- Role: main cross frame of a drone's fuselage, between the battery bay and the bay under the wing.
- Datum: centreline, at the underside of the battery floor; z up.
- Skin: outer face 118 mm to each side, 190 mm above and 79 mm below the datum, a rounded oval. The skin is 1.15 mm thick.
- Battery floor: 3 mm thick, from the front, underside at z 0. Centre floor: 3 mm, from behind, underside at z 58. Each has two tabs 20 mm wide at x ±45.
- Two upright webs carry the wing: 3 mm thick, at x ±30, with tabs 12 mm high centred on z 156.
- A 4 mm latch bolt slides through at x 0, z 179.
- Load: 250 N upward from the webs.
- Thick leads pass between the bays at several heights.
- 60 a year.

Wing lift comes in high up, the floors hang lower down, and leads must pass between them. That asks for a ring with bars, not a full wall.

Laser-cut 3 mm birch plywood is light and bonds well. The same cut makes the slots that set the floors and webs in place.

Above z 142 the frame is solid. This head takes the webs' tabs and spreads their 250 N into the skin. Below it the rim is about 16 mm wide, and a 16 mm bar crosses at each floor, so the tab slots have wood above and below. Three windows remain for the leads.

Slots are 0.2 mm larger than their tabs, for glue and easy fitting. The outline stops 0.15 mm short of the skin for the same reason. The bolt has a 5 mm hole, 1 mm over its size, so the frame never guides it or makes it bind.

The model, in build123d:

```python
"""Hatch bulkhead: x across, y up, z forward from its rear face.

Heights count from the ground, so the brief's datum lies at y = 242.
"""

import math
from build123d import *

BOND = 0.15  # glue line
PLY = 3
TAB = 20
FIT = 0.2  # play of tabs in their slots
NOSE_Y, TAIL_Y = -824, 1236
BODY_ROWS = [  # y, half width, belly, crown, fullness above and below
    (NOSE_Y, 0, 292, 292, 2, 2),
    (-800, 32, 262, 326, 2, 2),
    (-740, 63, 235, 366, 2.1, 2.1),
    (-620, 97, 202, 412, 2.4, 2.3),
    (-450, 112, 178, 431, 2.8, 2.5),
    (-200, 118, 164, 433, 3.2, 2.6),
    (150, 112, 164, 422, 3.2, 2.6),
    (550, 92, 183, 394, 2.9, 2.5),
    (950, 72, 217, 373, 2.4, 2.3),
    (TAIL_Y, 55, 256, 366, 2, 2),
]
BODY_WALL, BODY_DRAFT = 1.15, 1.5
LINING = BODY_WALL + BOND  # frames lie this far under the outer face
BOLT_Z = 421
BOLT_D = 4
HATCH_FRAME_Y = -148
FRAME_RIM, FRAME_BAR = 17, 16
BATTERY_FLOOR_Z = 242
CENTRE_FLOOR_Z = 300
FLOOR_TABS = 45
WEB_X = 30
WEB_TAB_Z = 398
FRAME_HEAD = 384
CUT = Mode.SUBTRACT
Z = Vector(0, 0, 1)


def spline(points):
    return Edge.make_spline([Vector(p) for p in points], parameters=list(range(len(points))))


def fair_curve(xs, ys):
    """The natural cubic spline through the points, as a function."""
    h = [b - a for a, b in zip(xs, xs[1:])]
    slope = [(b - a) / d for a, b, d in zip(ys, ys[1:], h)]
    m = [0.0] * len(xs)
    for _ in range(40):
        for k in range(1, len(h)):
            m[k] = (6 * (slope[k] - slope[k - 1]) - h[k - 1] * m[k - 1] - h[k] * m[k + 1]) / (2 * (h[k - 1] + h[k]))

    def value(x):
        k = min(max(sum(x > v for v in xs) - 1, 0), len(h) - 1)
        t = x - xs[k]
        return ys[k] + t * (slope[k] - h[k] * (2 * m[k] + m[k + 1]) / 6) + t * t * m[k] / 2 + t**3 * (m[k + 1] - m[k]) / (6 * h[k])
    return value


BODY_LINES = [fair_curve([math.sqrt(r[0] - NOSE_Y) for r in BODY_ROWS], [r[k] for r in BODY_ROWS]) for k in range(1, 6)]


def station(y, inset=0.0):
    """Half width, middle height, half height and fullness of the fuselage at y, inset under its face."""
    here, on = ([line(math.sqrt(v - NOSE_Y)) for line in BODY_LINES] for v in (y, y + 0.01))
    w, low, top = (here[k] + way * inset * math.hypot(1, (on[k] - here[k]) / 0.01) for k, way in enumerate((-1, 1, -1)))
    return w, (low + top) / 2, (top - low) / 2, max(here[3], 2), max(here[4], 2)


def flank(y, inset=0.0, seam=0.0, side=1):
    """The section's half from crown to belly; both lean away from the seam by the tool's draft."""
    w, mid, h, above, below = station(y, inset)
    points = []
    for k in range(25):
        s, c = math.sin(k * math.pi / 24), math.cos(k * math.pi / 24)
        n = above if c > 0 else below
        r = (abs(s) ** n + abs(c) ** n) ** (-1 / n)
        x = max(w * r * s, seam)
        points.append((side * x, y, mid + (h - x * math.tan(math.radians(BODY_DRAFT))) * r * c))
    return spline(points)


def body_section(y, inset=0.0):
    return Wire([flank(y, inset), flank(y, inset, side=-1)])


def tab_slots(z, xs=(-FLOOR_TABS, FLOOR_TABS)):
    return [(x, z + PLY / 2, TAB, PLY) for x in xs]


WEB_SLOTS = [(x, WEB_TAB_Z, PLY, 12) for x in (-WEB_X, WEB_X)]
y = HATCH_FRAME_Y
bars = (BATTERY_FLOOR_Z, CENTRE_FLOOR_Z)
slots = tab_slots(BATTERY_FLOOR_Z) + tab_slots(CENTRE_FLOOR_Z) + WEB_SLOTS
head = FRAME_HEAD

narrow = y if y < HATCH_FRAME_Y else y + PLY
flat = Plane.XZ.offset(-narrow)
with BuildSketch() as windows:
    add(flat.to_local_coords(Face(body_section(narrow, FRAME_RIM))))
    for z in bars:
        with Locations((0, z + PLY / 2)):
            Rectangle(300, FRAME_BAR, mode=CUT)
    if head:
        with Locations((0, head + 50)):
            Rectangle(300, 100, mode=CUT)
with BuildPart() as p:
    with BuildSketch():
        add(flat.to_local_coords(Face(body_section(narrow, LINING))))
        add([f for f in windows.sketch.faces() if f.area > 600], mode=CUT)
        for x, z, w, h in slots:
            with Locations((x, z)):
                Rectangle(w + FIT, h + FIT, mode=CUT)
        if y == HATCH_FRAME_Y:
            with Locations((0, BOLT_Z)):
                Circle(BOLT_D / 2 + 0.5, mode=CUT)
    extrude(amount=PLY, dir=Z)

result = p.part
```
